Backbone of a motor-driven syringe pump behind a robot's sheet wall. Datum: the wall's inner face, on the syringe's centre line, level with the motor's flange; x across, y back, z up.

- Wall: window x ±24, z 28–168; M4 screws from the front at (±31, 20/160).
- In the window, against this part's front: valve with M3 threads at (±10, 155.5), its lead at (0, 143.5), in a push-in nylon bush 5.5 x 4 x 6.
- On its back: 9 mm guide rail, 80 long, M3 at x 18, z 26/46/66/86; sensor, M3 at x -13.5, z 88.5/107.5.
- Motor shelf behind, z 0–8, held by M4 at (±10, 4); nothing may stand out in front there.
- A 7 mm hexagonal pin passes through at x 0 and travels z 40–70.

The syringe (y -12) and lead screw (y 30) pull against each other with 100 N, 200 N at peak. 150 yearly.

Valve, guide and motor have to stay in line while the pump pushes, so they share one flat plate and the thin wall only carries it. It is milled from 6061, 76 x 180 mm and 6 mm thick, which covers the window and reaches the wall's screws.

Bending is mild. At the 200 N peak the lead screw pulls 27 mm behind the plate's middle, or 5.4 N m. The weakest place is beside the slot, at a rail screw: 63 mm of width is left, 378 mm³ of section modulus, so 14 MPa. A thinner plate would bear that too, but 6 mm gives the M3 and M4 threads enough length.

The slot for the pin is 10 mm wide and runs from z 33 to 77, clear of the pin at both ends of its travel. The shelf's screws are countersunk, so the front stays flat where it lies on the wall. The valve is screwed on from behind, through plain holes, and its lead passes through the bush in a 5.5 mm hole, which keeps it off the metal's edges.

The model, in CadQuery:

```python
"""Pump plate."""

import itertools
import cadquery as cq

CLEARANCE = {3: 3.4, 4: 4.5, 5: 5.5, 6: 6.6}


def grid(xs, zs):
    """Every point with one of the given x and z."""
    return list(itertools.product(xs, zs))


def pair(half, middle=0):
    return (middle - half, middle + half)


def row(first, pitch, count):
    return [first + k * pitch for k in range(count)]


RAILS = {9: (6.5, 3.5, 20), 12: (8, 4.5, 25), 15: (10, 4.5, 40)}  # MGN rail: height, counterbore, pitch
FORK_HOLES = 19
LEAD_HOLE = 5.5
FLAG_T = 1
PUMP_HALF, PUMP_Z, PUMP_T, SHELF_T, STROKE = 38, (-6, 174), 6, 8, 30
PUMP_FIXINGS = grid(pair(31), (20, 160))
SHELF_SCREWS = grid(pair(10), [SHELF_T / 2])
PLUNGER_Z = 70
BARREL_Z = (80, 135)
PUMP_RAIL_X, PUMP_RAIL_L, PUMP_RAIL_AT = 18, 80, 56
NUT_BLOCK = ((-13, 31), pair(13, PLUNGER_Z))  # x, z
SYRINGE_NOSE, VALVE_THREAD = 5.5, 5  # 1/4-28 flat-bottom port: the nose seals on its floor, and the shoulder stays clear
VALVE_Z = BARREL_Z[1] + SYRINGE_NOSE - VALVE_THREAD
VALVE_SCREWS, VALVE_LEAD = grid(pair(10), [VALVE_Z + 20]), (0, VALVE_Z + 8)
FORK_SCREWS = grid([NUT_BLOCK[0][0] - FLAG_T / 2], pair(FORK_HOLES / 2, NUT_BLOCK[1][1] + 15))


def rail_holes(size, length, x, middle):
    pitch = RAILS[size][2]
    count = int((length - 12) // pitch) + 1
    return grid([x], row(middle - (count - 1) * pitch / 2, pitch, count))


PUMP_RAIL = rail_holes(9, PUMP_RAIL_L, PUMP_RAIL_X, PUMP_RAIL_AT)

plate = (
    cq.Workplane("XZ")
    .pushPoints([(0, sum(PUMP_Z) / 2)])
    .rect(2 * PUMP_HALF, PUMP_Z[1] - PUMP_Z[0])
    .extrude(-PUMP_T)
    .edges("|Y")
    .fillet(4)
)

plate = (
    plate.pushPoints([(0, PLUNGER_Z - STROKE / 2)])
    .slot2D(STROKE + 4 + 10, 10, 90)
    .cutThruAll()
    .pushPoints(PUMP_FIXINGS)
    .hole(4)
    # For ISO 10642 heads.
    .pushPoints(SHELF_SCREWS)
    .cskHole(CLEARANCE[4], 2.24 * 4, 90)
    .pushPoints(PUMP_RAIL + FORK_SCREWS)
    .hole(3)
    .pushPoints(VALVE_SCREWS)
    .hole(CLEARANCE[3])
    .pushPoints([VALVE_LEAD])
    .hole(LEAD_HOLE)
)

result = plate
```
